This spring takes the heel strike of a prosthetic foot and passes it forward to the forefoot.

- Datum: floor under the leg's axis; x towards the heel, z up.
- It bolts under a carbon spring whose flat underside passes through (-70, 9.4) and rises 11° towards the heel. The flat continues 30 mm behind the bolts.
- Two 9 mm sleeves at y = ±16 mm pass through it, square to that flat, which they cross at (-70, 9.4). Their nuts have 20 mm flanges, 2 mm thick and coned to 1.2 mm at the rim, which lie on its underside and must stay off the floor.
- A sole pad begins 20.5 mm ahead of the sleeves.
- The heel touches the floor near x = 49. The shell's cavity ends at x = 75 and allows a 60 mm width at the heel.
- Load at the heel end: 900 N in walking, 2,065 N proof, 4,130 N ultimate.
- Left and right sides must give separately on a stone.
- Environment: sweat, rain, grit. Quantity: 1,500 a year.

A heel strike makes this plate a lever: it turns on the spring above and pulls on the sleeves. I keep it flat against that spring for 26 mm behind them. The pull is then 900 × 110 / 26 = 3.8 kN, shared by two bolts.

At that edge the section is 60 × 5.2 mm and sees about 370 MPa. Just behind it the plate swells to 5.5 mm. Then it arches down to the floor and thins, to about 4.7 mm under the leg's axis, so the stress stays fairly even as the moment falls.

It is carbon and epoxy prepreg, press-cured and routed. At the bolts it is 5 mm thick, which leaves the nuts' lowest edges 1.4 mm over the floor. The nose runs 19 mm ahead of the sleeves, and its underside sweeps up.

A 2 mm slot runs from the heel end to a 4.5 mm hole 5 mm ahead of the sleeves, where the plate is free of bending. The sleeve holes are 9.3 mm.

The part in FreeCAD (millimetres):

```python
"""Heel plate."""

import FreeCAD as App
import Part
from FreeCAD import Vector
from math import cos, degrees, radians, sin

INNER_T = 4
OUTER_T = 5                    # the outer leaf, which is the spring above, at the bolts
OUTER_TOP_T = 10               # at the outer leaf's top end; here it only makes the cuts deep enough and helps to pick the long edges
HEEL_T = 5                     # at the forefoot clamp, with every ply whole under the nuts
HEEL_BEARING = 26              # the heel plate lies flat on the outer leaf this far behind the screws, and levers on it there
SHIM_T = 0.5
EDGE_R = 0.3                   # sanded
SLOT_W = 2
STOP_HOLE_D = 4.5              # ends each slot, against cracks
HEEL_SLOT = 5                  # ahead of the screws, where the heel plate is free of bending
SOLE_FLAT = 24
SOLE_R = 260
HEEL_TOP_RUNS = [HEEL_BEARING, (140, -13), (104, -22), (55, 24), 22]
HEEL_UNDER_RUNS = [16, (240, -8), (108, -24)]
HEEL_TIP_RUN = (340, 4)
HEEL_NOSE_RUNS = [10, (50, -13)]                    # its underside sweeps up, clear of the floor
C_W = 55
HEEL_X = 66
HEEL_PLAN = [(65, 8), (61, 16.5), (54, 22), (42, 24.5), (20, 24.5), (0, 26), (-40, 30.5), (-72, 33)]
HEEL_NOSE, HEEL_NOSE_R = 19, 5
C_TOP = 150
NOSE_TRIM = 2
CLAMP_X, CLAMP_SLOPE = -71, 11          # on the outer leaf's upper face
SCREW_GAP = 32
SLEEVE_HOLE_D = 9.3
LEAD_IN = 0.4
PLATE_T = 3.42


class Run:
    def __init__(self, start, heading, length, radius):    # radius: 0 if straight, negative if it turns right
        self.start = start
        self.heading = heading
        self.length = length
        self.radius = radius


def way(angle):
    return Vector(cos(radians(angle)), 0, sin(radians(angle)))


def length_of(runs):
    return sum(run.length for run in runs)


def along(runs, s):
    """The point and the heading at s along a face."""
    run, *rest = runs
    if rest and s > run.length:
        return along(rest, s - run.length)
    if not run.radius:
        return run.start + way(run.heading) * s, run.heading
    heading = run.heading + degrees(s / run.radius)
    return run.start + (way(run.heading + 90) - way(heading + 90)) * run.radius, heading


def end_of(runs):
    return along(runs, length_of(runs))


def course(point, heading, pieces):
    """A face, from its lengths and (radius, turn) pairs."""
    runs = []
    for piece in pieces:
        radius, turn = piece if isinstance(piece, tuple) else (0, 0)
        runs.append(Run(point, heading, radius * radians(abs(turn)) if radius else piece, radius if turn > 0 else -radius))
        point, heading = end_of(runs)
    return runs


def landed(runs, point, heading, last):
    """The face carried on by the arc that meets the line through point at that heading, and by a last piece."""
    start, turned = end_of(runs)
    radius = (point - start).dot(way(heading - 90)) / (1 - cos(radians(heading - turned)))
    return runs + course(start, turned, [(radius, heading - turned), last])


def beside(runs, gap):
    """The parallel face, gap to the left."""
    return [Run(r.start + way(r.heading + 90) * gap, r.heading, r.length * (1 - gap / r.radius) if r.radius else r.length,
                r.radius - gap if r.radius else 0) for r in runs]


def between(runs, first, last):
    """The stretch of a face from first to last along it."""
    stretch, s = [], 0
    for run in runs:
        a, b = max(first - s, 0), min(last - s, run.length)
        if b - a > 1e-6:
            stretch.append(Run(*along([run], a), b - a, run.radius))
        s += run.length
    return stretch


def backward(runs):
    return [Run(end_of([r])[0], end_of([r])[1] - 180, r.length, -r.radius) for r in reversed(runs)]


def joined(front, rear):
    """Two faces end to end, with the straight runs where they meet made one."""
    a, b = front[-1], rear[0]
    return front[:-1] + [Run(a.start, a.heading, a.length + b.length, 0)] + rear[1:]


def line(start, end):
    return Part.LineSegment(start, end).toShape()


def arc(start, middle, end):
    return Part.Arc(start, middle, end).toShape()


def draw(runs):
    edges = []
    for run in runs:
        start, middle, end = (along([run], run.length * k)[0] for k in (0, 0.5, 1))
        edges.append(arc(start, middle, end) if run.radius else line(start, end))
    return edges


def side_view(upper, lower):
    """The profile between two faces."""
    edges = draw(upper)
    edges.append(line(end_of(upper)[0], end_of(lower)[0]))
    edges += draw(backward(lower))
    edges.append(line(lower[0].start, upper[0].start))
    return Part.Face(Part.Wire(edges))


def extrude_both(face, amount):
    return face.translated(amount * -1).extrude(amount * 2)


def plane_at(point, heading):
    """A placement that lies on a face, with its x along it."""
    return App.Placement(point, App.Rotation(Vector(0, 1, 0), -heading))


CLAMP_Z = SOLE_R * (1 - cos(radians(CLAMP_SLOPE))) + SOLE_FLAT * sin(radians(CLAMP_SLOPE)) + OUTER_T * cos(radians(CLAMP_SLOPE))
STACK = PLATE_T + INNER_T + SHIM_T + OUTER_TOP_T


def in_clamp(height, back=0):
    return Vector(CLAMP_X, 0, CLAMP_Z) + way(CLAMP_SLOPE + 90) * height + way(CLAMP_SLOPE) * back


def behind(height, pieces):
    """A face from the forefoot screws towards the heel."""
    return course(in_clamp(height), CLAMP_SLOPE, pieces)


def ahead(height, pieces):
    """A face from the forefoot screws towards the toe."""
    return course(in_clamp(height), CLAMP_SLOPE + 180, pieces)


HEEL_TOP = behind(-OUTER_T, HEEL_TOP_RUNS)
HEEL_UNDER = landed(behind(-OUTER_T - HEEL_T, HEEL_UNDER_RUNS), Vector(0, 0, 0), 0, HEEL_TIP_RUN)
HEEL_UPPER = joined(backward(ahead(-OUTER_T, [HEEL_NOSE + NOSE_TRIM])), HEEL_TOP)
HEEL_LOWER = joined(backward(ahead(-OUTER_T - HEEL_T, HEEL_NOSE_RUNS)), HEEL_UNDER)
HEEL_SLOT_RUNS = between(HEEL_UPPER, HEEL_NOSE + NOSE_TRIM - HEEL_SLOT, length_of(HEEL_UPPER))
CLAMP = plane_at(in_clamp(0), CLAMP_SLOPE)
SCREWS = [(0, -SCREW_GAP / 2), (0, SCREW_GAP / 2)]
NUT_SEAT = -OUTER_T - HEEL_T


def round_end(tip, rows):
    """Points of an outline, from one side round the tip to the other."""
    return [(x, -y) for x, y in reversed(rows)] + [(tip, 0)] + rows


def spline(points, first, last):
    """The cubic spline through points, with these derivatives at its ends."""
    knots = [0.0]
    for a, b in zip(points, points[1:]):
        knots.append(knots[-1] + (b - a).Length)
    mults = [4] + [1] * (len(points) - 2) + [4]
    poles = [points[0], points[0] + first * ((knots[1] - knots[0]) / 3)]
    poles += points[1:-1]
    poles += [points[-1] - last * ((knots[-1] - knots[-2]) / 3), points[-1]]
    curve = Part.BSplineCurve()
    curve.buildFromPolesMultsKnots(poles, mults, knots, False, 3)
    # shift the inner poles by what the curve misses its points by, until it runs through them
    for _ in range(200):
        poles[2:-2] = [pole + point - curve.value(u) for pole, point, u in zip(poles[2:-2], points[1:-1], knots[1:-1])]
        curve.buildFromPolesMultsKnots(poles, mults, knots, False, 3)
    return curve.toShape()


def heel_plan():
    nose, half = in_clamp(-OUTER_T - HEEL_T / 2, -HEEL_NOSE).x, HEEL_PLAN[-1][1]
    points = [Vector(x, y, 0) for x, y in round_end(HEEL_X, HEEL_PLAN)]
    r = HEEL_NOSE_R
    k = r * (1 - cos(radians(45)))
    edges = [
        spline(points, Vector(1, 0, 0), Vector(-1, 0, 0)),
        line(points[-1], Vector(nose + r, half, 0)),
        arc(Vector(nose + r, half, 0), Vector(nose + k, half - k, 0), Vector(nose, half - r, 0)),
        line(Vector(nose, half - r, 0), Vector(nose, r - half, 0)),
        arc(Vector(nose, r - half, 0), Vector(nose + k, k - half, 0), Vector(nose + r, -half, 0)),
        line(Vector(nose + r, -half, 0), points[0]),
    ]
    return Part.Face(Part.Wire(edges))


def slot_view(runs):
    return side_view(beside(runs, 1), beside(runs, -OUTER_TOP_T - 1))


def long_edges(part):
    """The long edges of a leaf; a fillet runs on from them round both ends."""
    return [e for e in part.Edges
            if e.Length > STACK and abs(e.tangentAt((e.FirstParameter + e.LastParameter) / 2).y) < 0.5]


def heel_blank():
    """The heel plate as it is routed from its panel."""
    blank = extrude_both(heel_plan(), Vector(0, 0, C_TOP))
    blank = blank.common(extrude_both(side_view(HEEL_UPPER, HEEL_LOWER), Vector(0, C_W, 0)))
    return blank.makeFillet(EDGE_R, long_edges(blank))


plate = heel_blank()
plate = plate.cut(extrude_both(slot_view(HEEL_SLOT_RUNS), Vector(0, SLOT_W / 2, 0)))
stop_hole = Part.makeCylinder(STOP_HOLE_D / 2, STACK, Vector(0, 0, -STACK))
plate = plate.cut(stop_hole.transformed(plane_at(*along(HEEL_SLOT_RUNS, 0)).toMatrix()))
for x, y in SCREWS:
    seat = Vector(x, y, NUT_SEAT)
    hole = Part.makeCylinder(SLEEVE_HOLE_D / 2, STACK, seat)
    lead_in = Part.makeCone(SLEEVE_HOLE_D / 2 + LEAD_IN, SLEEVE_HOLE_D / 2, LEAD_IN, seat)
    plate = plate.cut(hole.transformed(CLAMP.toMatrix()))
    plate = plate.cut(lead_in.transformed(CLAMP.toMatrix()))

result = plate
Part.show(result)
```
